Power for a fan crosses from a robot vacuum to its removable dustbin through two spring leaves, each of which needs a plate to press on. That is 100,000 plates a year, carrying 0.6 A at 14.8 V.

Datum: the 1.75 mm pilot hole in a small post inside the bin. The bin's front wall has its outer face 4.7 mm ahead of the hole at the wall's foot, and 0.25 mm less at its edge, since the wall is drafted. A notch 10.6 mm wide in the wall's edge is level with the post's top.

The spring leaf is 8 mm wide. It presses squarely on the outside of the wall, centred on the hole, 13.6 mm from the post's top toward the wall's foot. The bin can sit up to 1 mm to either side. A wire must be soldered on inside the bin. The air is dusty, and the bin goes in and out every few days.

The plate has to be outside the wall for the leaf and inside for screw and wire, so it is an L that passes through the notch. One leg, 22 mm long, lies against the wall, which backs it against the leaf's push. The leaf lands 8.4 mm from the leg's end. The foot lies on the post under one 2.2 mm screw, and its free end takes the solder.

At 10 mm the plate covers the 8 mm leaf with the bin 1 mm off to either side, and still fits the notch.

Brass 0.4 mm thick is stiff enough with a wall behind it, conducts well and solders easily. Spring bronze would add nothing, since the plate doesn't flex. It is stamped from half-hard strip, bent once with a 0.2 mm inside radius, half its thickness, and nickel plated against tarnish. The bend line runs across the strip's grain, so that the brass takes so tight a bend without cracking.

The bend is tight because the wall's edge in the notch is square. That edge lies 0.25 mm behind the leg's inner face, so it clears an inside radius of up to 0.25 mm. With 1.2 mm, three times the thickness, it would reach 0.3 mm into the metal of the bend, and the plate wouldn't seat. If the wall is moulded slightly further out, the 2.6 mm screw hole lets the plate shift 0.2 mm with it.

The model, in FreeCAD:

```python
"""Contact plate. The origin is the centre of the pilot hole at the post's top; y points ahead, out of the bin.
z points toward the wall's foot, so the post's top faces down here."""

import math
import FreeCAD as App
import Part
from FreeCAD import Vector

TINY = (2.2, 6.5)
CLEAR = {TINY: 2.6}
CHAMBER_Y = (-67, -100, -152)
CONTACT_W = 8

PLATE_SCREW_Y = -70
SKIRT_Y = CHAMBER_Y[0] + 1.7
PLATE_T, PLATE_PATH = 0.4, [(SKIRT_Y - PLATE_SCREW_Y, 22), (SKIRT_Y - PLATE_SCREW_Y, 0), (-3.6, 0)]
path = PLATE_PATH
t = PLATE_T
width = CONTACT_W + 2

# The bend is tight enough to clear the square edge of the wall's notch
r = t / 2
top = path[0][1]
y, z = path[1]
end = path[2][0]
x = -width / 2
bend = Vector(x, y - r, z + r)
diagonal = Vector(0, math.sqrt(0.5), -math.sqrt(0.5))

inner_top = Vector(x, y, top)
inner_start = Vector(x, y, z + r)
inner_end = Vector(x, y - r, z)
inner_tip = Vector(x, end, z)
outer_tip = Vector(x, end, z - t)
outer_end = Vector(x, y - r, z - t)
outer_start = Vector(x, y + t, z + r)
outer_top = Vector(x, y + t, top)

section = Part.Wire([
    Part.LineSegment(inner_top, inner_start).toShape(),
    Part.Arc(inner_start, bend + diagonal * r, inner_end).toShape(),
    Part.LineSegment(inner_end, inner_tip).toShape(),
    Part.LineSegment(inner_tip, outer_tip).toShape(),
    Part.LineSegment(outer_tip, outer_end).toShape(),
    Part.Arc(outer_end, bend + diagonal * (r + t), outer_start).toShape(),
    Part.LineSegment(outer_start, outer_top).toShape(),
    Part.LineSegment(outer_top, inner_top).toShape(),
])
plate = Part.Face(section).extrude(Vector(width, 0, 0))
hole = Part.makeCylinder(CLEAR[TINY] / 2, 2, Vector(0, 0, -1))

result = plate.cut(hole)
Part.show(result)
```
